This small slider makes a heater panel's knobs click. There are three in each panel, so 450,000 a year. Distances are outward from the seat of its spring.

It slides in a radial pocket of a glass-filled PBT wheel. The pocket is 8 mm wide up to 5.7 mm, then 6.3 mm wide, and 5.8 mm deep. The plunger must stay in it, against its spring, before the wheel is fitted.

The spring is 3.6 mm across. It is 11.5 mm long with the plunger in a click, where it pushes with 9 N, and reaches 15 N on a crest.

The nose runs on greased V ramps of ABS, 5.6 mm high along the wheel's axis. The foot of a V is about 14.5 mm out. The ramps slope by 26 to 33 degrees and rise by up to 3.4 mm. The wheel is pushed in along its axis, so the plunger has to ride over the edge of the ramps. The temperature is -30 to 70 °C.

It rubs on two plastics for the life of the van, so I choose acetal, which slides well on both and doesn't need a metal insert. The body is 5.9 x 5.6 mm, with 0.2 mm of room on each side in the pocket's width.

The nose has a radius of 1.2 mm between flanks of 50 degrees. They are steeper than any of the ramps, so in a click only the round touches, on both ramps at once, and the plunger has no play between them. The knob still has about 0.2 mm each way, which is the body's room in its pocket.

Two ears at the tail make it 7.6 mm wide. They catch behind the pocket's shoulders, with 0.3 mm to spare in a click. A bore from the tail, 3.9 mm wide and 7.6 mm deep, takes most of the spring, which keeps it straight and the whole plunger only 10.5 mm long.

Chamfers of 1.5 mm on both sides of the nose let it ride over the ramps' edge, with the wheel turned to a click. Until the wheel is in, the plunger stands 0.3 mm further out. The foot of 0.8 mm chamfers, 14.0 mm out and 2.3 mm wide, would then catch the steepest ramps by about 0.1 mm. At 1.5 mm the foot is 13.3 mm out and 3.5 mm wide, and clears those ramps by about 0.1 mm with the plunger in the middle of its pocket. If it stands to one side, it can still touch a ramp, and a slight turn of the wheel to and fro frees it. The mould parts at the tail, and the gate is on that face, which touches nothing.

The model, in FreeCAD:

```python
"""Detent plunger. Z points outward, and y along the wheel's axis; z = 0 is the floor of the spring's bore, 11.5 mm from the spring's seat in a click."""

from math import cos, radians, sin, tan
import FreeCAD as App
import Part
from FreeCAD import Vector

DRAFT = 0.6
SPRING_D = 3.6
NOSE_AT, NOSE_R, NOSE_SLOPE, LEAD_IN = 1.7, 1.2, 50, 1.5
SLIDER, SLIDER_TAIL, SLIDER_EAR = (5.9, 5.6), 7.6, (3.8, 1.5)

x, y = SLIDER[0] / 2, SLIDER[1] / 2
tip, slope, draft = NOSE_AT + NOSE_R, radians(NOSE_SLOPE), tan(radians(DRAFT))
apex = NOSE_AT + NOSE_R / cos(slope)
nose_x, nose_z = NOSE_R * sin(slope), NOSE_AT + NOSE_R * cos(slope)

front = -y - 1
flanks = Part.makePolygon([
    Vector(-nose_x, front, nose_z),
    Vector(-apex / tan(slope) - 1, front, -tan(slope)),
    Vector(-4, front, -SLIDER_TAIL),
    Vector(4, front, -SLIDER_TAIL),
    Vector(apex / tan(slope) + 1, front, -tan(slope)),
    Vector(nose_x, front, nose_z),
])
nose = Part.Arc(
    Vector(nose_x, front, nose_z), Vector(0, front, tip), Vector(-nose_x, front, nose_z)
).toShape()
plunger = Part.Face(Part.Wire(flanks.Edges + [nose])).extrude(Vector(0, 2 * (y + 1), 0))

# a wedge narrows along its y, so it is made lying down and then stood up
inset = (SLIDER_TAIL + apex) * draft
slider = Part.makeWedge(
    -x, -SLIDER_TAIL, -y, -y + inset, -x + inset,
    x, apex, y, y - inset, x - inset,
)
slider.rotate(Vector(0, 0, 0), Vector(1, 0, 0), 90)
plunger = plunger.common(slider)

for hand in (-1, 1):  # lead-ins, to ride over the edge of the wall; 0.8 would catch on it
    lead_in = Part.makePolygon([
        Vector(-4, hand * (y - 2 * LEAD_IN), tip + LEAD_IN),
        Vector(-4, hand * (y + 1), tip + LEAD_IN),
        Vector(-4, hand * (y + 1), tip - LEAD_IN - 1),
        Vector(-4, hand * (y - 2 * LEAD_IN), tip + LEAD_IN),
    ])
    plunger = plunger.cut(Part.Face(lead_in).extrude(Vector(8, 0, 0)))

ears = Part.makeBox(
    2 * SLIDER_EAR[0], 2 * (y - 0.3), SLIDER_EAR[1],
    Vector(-SLIDER_EAR[0], -(y - 0.3), -SLIDER_TAIL),
)
bore_r = SPRING_D / 2 + 0.16
spring_bore = Part.makeCone(
    bore_r, bore_r - SLIDER_TAIL * draft, SLIDER_TAIL, Vector(0, 0, -SLIDER_TAIL)
)

result = plunger.fuse(ears).cut(spring_bore).removeSplitter()
Part.show(result)
```
